Flat base of a small ducted quadcopter. It carries four motors, the electronics and the guard; the battery straps against its underside. 10,000 a year.

Datum: middle of the top face, x left, y aft.
- Motors at (±42.1, ±39.1): four M2 on a 9 mm circle, feet 12.6 mm across; 3 N up each. Propellers of 63 mm blow down past the plate.
- Flight board: M2 at (±18.03, 0) and (0, ±18.03).
- Guard: M2 at (±42.1, 0), (0, -48.3), (±4.6, 45.7).
- Tail pod: M2 at (±7.2, 50.2), 2.1 mm peg at (0, 50.2). Nose pegs, 2.1 mm, at (±4.7, -47.4).
- USB board: M2 at (0, -42.8) and (0, -26.4), opening at least 10.5 x 10 between.
- Battery plug 5.2 x 10.2 through (0, 38.5); its holder, M2 at (±3.5, 29.8).
- Strap anchors: press nuts for 3.2 mm holes at (±18.3, ±11.3).
- Motor leads lie flat on top, in thin sleeves.
- Strap and battery need a flat underside, except at the motors.

The plate is all holes in one plane, so it is routed from 2.5 mm phenolic laminate in one set-up, underside up. The laminate insulates, which suits leads lying on it.

Material under the propellers costs thrust. I cut windows of 32.8 mm radius round each motor and leave side rails 5.7 mm wide, with 6.7 mm radius pads that cover the motor feet. If one side rail alone carried a motor, 3 N x 32.7 mm / (5.7 x 2.5²/6) gives 17 MPa, low for this laminate. Window corners are rounded 2 mm.

Fifteen screws enter from below and must lie flush. Their 90° countersinks are 3.8 mm wide and 0.8 mm deep, which leaves 1.7 mm of straight hole. The motor holes stay plain. Pegs share the 2.2 mm screw clearance size. The battery plug's slot has 0.3 mm of play all round, since its holder locates it.

The model, in CadQuery:

```python
"""Main plate."""

import math
import cadquery as cq

SIDES = (1, -1)
M2_CLEAR = 2.2
CSK_D = 3.8                                 # DIN 7991 head, 90 degrees
PRESS_NUT_HOLE = 3.2
MOTOR_X, MOTOR_Y = 42.1, 39.1
ROTORS = {"front left": (1, -1), "front right": (-1, -1), "rear right": (-1, 1), "rear left": (1, 1)}
ROTOR_AT = [(a * MOTOR_X, b * MOTOR_Y) for a, b in ROTORS.values()]
MOTOR_PCD = 9.0
MOTOR_HOLES = [(a * MOTOR_PCD / 2 / math.sqrt(2), b * MOTOR_PCD / 2 / math.sqrt(2)) for a in SIDES for b in SIDES]
PLATE_T, PAD_R, RAIL_W, WAIST_PAD_R = 2.5, 6.7, 5.7, 4.1
PLATE_EDGE = [(3.8, -52, 0.5), (4.3, -50.2, 1.2), (MOTOR_X, -43.2), (MOTOR_X + RAIL_W / 2, -MOTOR_Y), (MOTOR_X + RAIL_W / 2, MOTOR_Y), (MOTOR_X, 45.2), (14, 53, 3)]
FRONT_BAR, REAR_BAR = [(0, -45.5), (MOTOR_X, -38)], [(0, 49.5), (MOTOR_X, 38)]   # inner edges
PLATE_WINDOW, PLATE_CORNER = 15.0, 1.5      # width of the middle window; corner radius of the USB opening
STACK = 25.5                                # square hole pattern of the flight board
STACK_AT = [(STACK / math.sqrt(2) * a, STACK / math.sqrt(2) * b) for a, b in ((1, 0), (0, 1), (-1, 0), (0, -1))]
POST_AT = [(s * MOTOR_X, 0) for s in SIDES]
FRONT_BOSS, REAR_BOSSES = (0, -48.3), [(s * 4.6, 45.7) for s in SIDES]
POD_SCREWS, POD_PEG, NOSE_PEGS = [(s * 7.2, 50.2) for s in SIDES], (0, 50.2), [(s * 4.7, -47.4) for s in SIDES]
BORE_R = 32.7
USB_Y = -34.6
USB_SCREW = 8.2
USB_SLOT = (11, 10.4)
PLUG_Y = 38.5
PLUG = (5.2, 10.2, 10.5)
FORK_SCREWS = [(s * 3.5, 29.8) for s in SIDES]
ANCHOR_X = 18.3
ANCHOR_SCREW = 11.3
ANCHOR_AT = [(a * ANCHOR_X, b * ANCHOR_SCREW) for a in SIDES for b in SIDES]


def both(half):
    """Half an outline and its mirror image."""
    return [*half, *((-p[0], *p[1:]) for p in reversed(half))]


def plate_window(way, inner, outer):
    """The pair of windows between the rails and the front (-1) or rear (1) bar."""
    rail_in = MOTOR_X - RAIL_W / 2
    ring = (
        cq.Workplane("XY")
        .center(MOTOR_X, way * MOTOR_Y)
        .circle(BORE_R + 0.1)
        .circle(PAD_R)
        .extrude(-PLATE_T)
    )
    return (
        cq.Workplane("XY")
        .polyline([(0, 0), inner, outer, (rail_in, outer[1]), (rail_in, 0)])
        .close()
        .extrude(-PLATE_T)
        .intersect(ring)
        .edges("|Z")
        .fillet(PLATE_CORNER + 0.5)
        .mirror("YZ", union=True)
    )


PLATE_PLAIN = [(x + a, y + b) for x, y in ROTOR_AT for a, b in MOTOR_HOLES]
PLATE_PEGS = [POD_PEG, *NOSE_PEGS]
PLATE_SUNK = [*STACK_AT, *POST_AT, FRONT_BOSS, *REAR_BOSSES, *POD_SCREWS, *FORK_SCREWS, *((0, USB_Y + s * USB_SCREW) for s in SIDES)]

# outline with its rounded corners
edge = both(PLATE_EDGE)
plate = cq.Workplane("XY").polyline([p[:2] for p in edge]).close().extrude(-PLATE_T)
for u, v, radius in (p for p in edge if len(p) > 2):
    plate = plate.edges(cq.selectors.NearestToPointSelector((u, v, -PLATE_T / 2))).fillet(radius)

# motor and waist pads, blended into the rim
plate = (
    plate
    .union(cq.Workplane("XY").pushPoints(ROTOR_AT).circle(PAD_R - 0.01).extrude(-PLATE_T))
    .union(
        cq.Workplane("XY")
        .pushPoints([(MOTOR_X + 0.2, 0), (-MOTOR_X - 0.2, 0)])
        .circle(WAIST_PAD_R)
        .extrude(-PLATE_T)
    )
    .edges("|Z")
    .filter(lambda e: 30 < abs(e.Center().x) < 46)
    .fillet(3)
)

# windows and openings
middle = cq.Sketch().rect(PLATE_WINDOW, PLATE_WINDOW, angle=45).vertices().fillet(2)
usb = cq.Sketch().rect(*USB_SLOT).vertices().fillet(PLATE_CORNER)
plug = cq.Sketch().rect(PLUG[0] + 0.6, PLUG[1] + 0.6).vertices().fillet(1.1)
openings = (
    cq.Workplane("XY")
    .placeSketch(
        middle,
        usb.moved(cq.Location((0, USB_Y, 0))),
        plug.moved(cq.Location((0, PLUG_Y, 0))),
    )
    .extrude(-PLATE_T)
)
plate = plate.cut(plate_window(-1, *FRONT_BAR)).cut(plate_window(1, *REAR_BAR)).cut(openings)

# holes; the countersinks are on the underside
underside = cq.Workplane(cq.Plane(origin=(0, 0, -PLATE_T), xDir=(1, 0, 0), normal=(0, 0, -1)))
plate = (
    plate
    .pushPoints([*PLATE_PLAIN, *PLATE_PEGS])
    .hole(M2_CLEAR)
    .pushPoints(ANCHOR_AT)
    .hole(PRESS_NUT_HOLE)
    .copyWorkplane(underside)
    .pushPoints([(x, -y) for x, y in PLATE_SUNK])
    .cskHole(M2_CLEAR, CSK_D, 90)
)

result = plate
```
